At the inner end of each folding arm of a spraying drone, this part joins the arm tube to the frame's hinge. From the fold axis, x outward: the hinge fork has a 24 mm gap and two 5 mm pins that reach from 7 to 19 mm either side of centre, and its tips bear at x = 10, above the axis only. A sliding lock sleeve surrounds the part, 39.16 mm in bore, narrowing from x = 18 in a cone of 20° half angle to 35 mm; it pulls the part inward against the fork. The tube, 30 mm outside and 27 mm inside, begins at x = 24 and must sit at one angle only, since this sets the rotor upright. The rotor lifts 98 N at x = 349. A 10 mm cable loom runs through and bends as the arm folds 85° down. It works in spray and grit, and we need 1,200 a year.

Cone, collar and tube seat must share one axis, or the rotor leans. I turn them in one chucking from 7075, mill the hinge end and hard-anodise the part.

The tube is bonded over a spigot 26.8 mm across and 45 mm long, which leaves 0.1 mm for glue. Bored to 20 mm, its section modulus is 1,300 mm³, so 98 N × 325 mm gives 24 MPa at its root. The bore opens to 24 mm at the far end. Two M3 screws, at x = 30 on one side and 33 on the other, let the tube go on one way only and hold it if the bond fails. They sit at the sides, where lift bends the tube least.

Two cheeks, 4.9 mm thick, take polymer bushes in 7 mm holes. The loom passes an upright slot of 11.6 × 19.4 mm, with a bevelled edge where it bends. A groove ahead of the cone carries an O-ring, which keeps grit from the tube's side off the sleeve's thread.

The part in OpenSCAD (millimetres):

```openscad
// Arm knuckle. The tube is bonded over its spigot; two screws set the rotor upright and hold the tube by themselves.

$fn = 96;
eps = 0.01;

FORK_D = 39;
FORK_NOSE = 10;
BUSH_D = 7;
CHEEK_IN = 7;
CHEEK_OUT = 11.9;
CHEEK_R = 8;
COLLAR_END = 18;
CONE = 20;
TUBE_SEAT = 24;
WEB_END = 14;
SPIGOT_END = 69;
SPIGOT_BORE = 20;
SPIGOT_SCREWS = [[30, -1], [33, 1]];  // staggered, so that the tube goes on one way only
RING_AT = 12.75;
RING_GROOVE_W = 2.5;
RING_D = 36;
WIRE_WAY = [11.6, 19.4];
WIRE_EASE = 1;
GLUE = 0.1;
ARM_D = 30;
ARM_WALL = 1.5;

SPIGOT_D = ARM_D - 2 * ARM_WALL - 2 * GLUE;
CONE_TAPER = 2 * tan(CONE);
KNUCKLE_OUTSIDE = [
    [FORK_D, FORK_NOSE],
    [FORK_D, COLLAR_END],
    [FORK_D - CONE_TAPER * (TUBE_SEAT - COLLAR_END), TUBE_SEAT],
    [SPIGOT_D, TUBE_SEAT],
    [SPIGOT_D, SPIGOT_END - 2],
    [SPIGOT_D - 1, SPIGOT_END]
];
KNUCKLE_INSIDE = [
    [SPIGOT_BORE + 4, SPIGOT_END],
    [SPIGOT_BORE, SPIGOT_END - 25],
    [SPIGOT_BORE, WEB_END]
];

// Revolves a profile of [diameter, place along the axis] about x.
module turned(profile) {
    rotate([0, 90, 0])
        rotate_extrude()
            polygon([for (p = profile) [p[0] / 2, p[1]]]);
}

module groove(d0, d1, start, end) {
    turned([[d0, start], [d1, start], [d1, end], [d0, end]]);
}

// Cheek with its outer or inner face at y, extending toward -y.
module cheek(y) {
    translate([0, y, 0])
        rotate([90, 0, 0])
            linear_extrude(CHEEK_OUT - CHEEK_IN) {
                circle(CHEEK_R);
                translate([0, -CHEEK_R])
                    square([FORK_NOSE + eps, 2 * CHEEK_R]);
            }
}

// Upright oblong along x, wider by ease0 at its start and by ease1 at its end.
module wire_way(start, end, ease0 = 0, ease1 = 0) {
    hull()
        for (side = [-1, 1])
            translate([start, 0, side * (WIRE_WAY[1] - WIRE_WAY[0]) / 2])
                rotate([0, 90, 0])
                    cylinder(h = end - start, r1 = WIRE_WAY[0] / 2 + ease0, r2 = WIRE_WAY[0] / 2 + ease1);
}

module knuckle() {
    difference() {
        union() {
            difference() {
                turned(concat([[0, FORK_NOSE]], KNUCKLE_OUTSIDE, KNUCKLE_INSIDE, [[0, WEB_END]]));
                groove(RING_D, FORK_D + 1, RING_AT, RING_AT + RING_GROOVE_W);
            }
            for (y = [CHEEK_OUT, -CHEEK_IN])
                cheek(y);
        }
        rotate([90, 0, 0])
            cylinder(h = 2 * FORK_D, d = BUSH_D, center = true);
        wire_way(FORK_NOSE - eps, WEB_END + eps);
        // the loom bends over this edge
        wire_way(FORK_NOSE - eps, FORK_NOSE + WIRE_EASE + eps, WIRE_EASE + eps, -eps);
        for (screw = SPIGOT_SCREWS)
            translate([screw[0], 0, 0])
                rotate([-90 * screw[1], 0, 0])
                    cylinder(h = ARM_D, d = 3);
    }
}

knuckle();
```
